- Job: the top cross member at each end of an underwater crawler's open frame. The front and rear ones should be the same piece, facing the same way.
- Datum: the middle of the bar, x to the crawler's left.
- Posts: 40 mm square aluminium tubes, 4 mm thick and open at the foot, centred at x = ±265 mm. They meet the bar in the frame's upper corners, where a rail brings up to 1,125 N from the crane.
- On the front bar, two bottle hangers fix to the rear face with M8 bolts at x = −20 and 172 mm, worked from the rear only. They bring about 50 N in all.
- On the rear bar, two zinc anodes fix to the rear face with M8 through bolts at x = ±190 mm.
- Seawater to 300 m; it must drain on deck.
- 24 needed a year.

The crane's pull goes straight into the posts. The bottle's 50 N at mid-span gives 50 × 530 / 4 = 6.6 N m, or about 1 MPa in a 40 × 4 mm square tube. The section is chosen to match the posts, in the same 6061-T6.

Both ends are sawn at 45°, so the bar is 570 mm long on top and 490 mm below. The mitres close the corners without end caps and leave the bores of bar and posts joined. Water runs out through the posts' open feet, and the bar needs no drain holes.

The bottle's bolts are worked from one side, so the rear wall has two 11 mm holes for blind rivet nuts. The anode bolts pass right through. Their holes are opened to 12.5 mm in the rear wall for sleeves that keep the tube from being crushed. Three more such holes lie between them, at 0 and ±95 mm.

The part in CadQuery (millimetres):

```python
"""Hoop bar. Here Y is the crawler's up and Z its front, so the wall that looks DOWN is the rear one."""

import cadquery as cq

CLEAR = {2: 2.4, 3: 3.4, 4: 4.5, 5: 5.5, 6: 6.6, 8: 9, 10: 11}
TUBE, TUBE_WALL = 40, 4
HALF = TUBE / 2
RAIL_X = 265
CRUSH_D, CRUSH_PLAY = {8: 12, 10: 16}, 0.5  # sleeves that keep M8 and M10 bolts from crushing the tubes
RIVET_NUT = (11, 17)  # M8
HOOP_HOLES = (-190, -95, 0, 95, 190)
BOTTLE_CLAMP_XS = (-20, 172)


def tube_length(start, end):
    """Square tube along X; a mitred end is longer on the +Y side."""
    bore = TUBE - 2 * TUBE_WALL
    return (
        cq.Workplane("XY")
        .polyline([
            (start + HALF, -HALF),
            (end - HALF, -HALF),
            (end + HALF, HALF),
            (start - HALF, HALF),
        ])
        .close()
        .extrude(HALF, both=True)
        .cut(
            cq.Workplane("YZ", origin=(start - TUBE, 0, 0))
            .rect(bore, bore)
            .extrude(end - start + 2 * TUBE)
        )
    )


def drill(body, xs, d, depth):
    """Holes into the body, from the face that looks down."""
    holes = (
        cq.Workplane("XY", origin=(0, 0, -HALF))
        .pushPoints([(x, 0) for x in xs])
        .circle(d / 2)
        .extrude(depth)
    )
    return body.cut(holes)


def sleeved(body, xs, bolt):
    """Bolt holes whose sleeve goes in through the wall that looks down, and bears on the other."""
    body = drill(body, xs, CLEAR[bolt], TUBE)
    return drill(body, xs, CRUSH_D[bolt] + CRUSH_PLAY, TUBE_WALL)


part = tube_length(-RAIL_X, RAIL_X)
part = sleeved(part, HOOP_HOLES, 8)
part = drill(part, BOTTLE_CLAMP_XS, RIVET_NUT[0], TUBE_WALL)

result = part
```
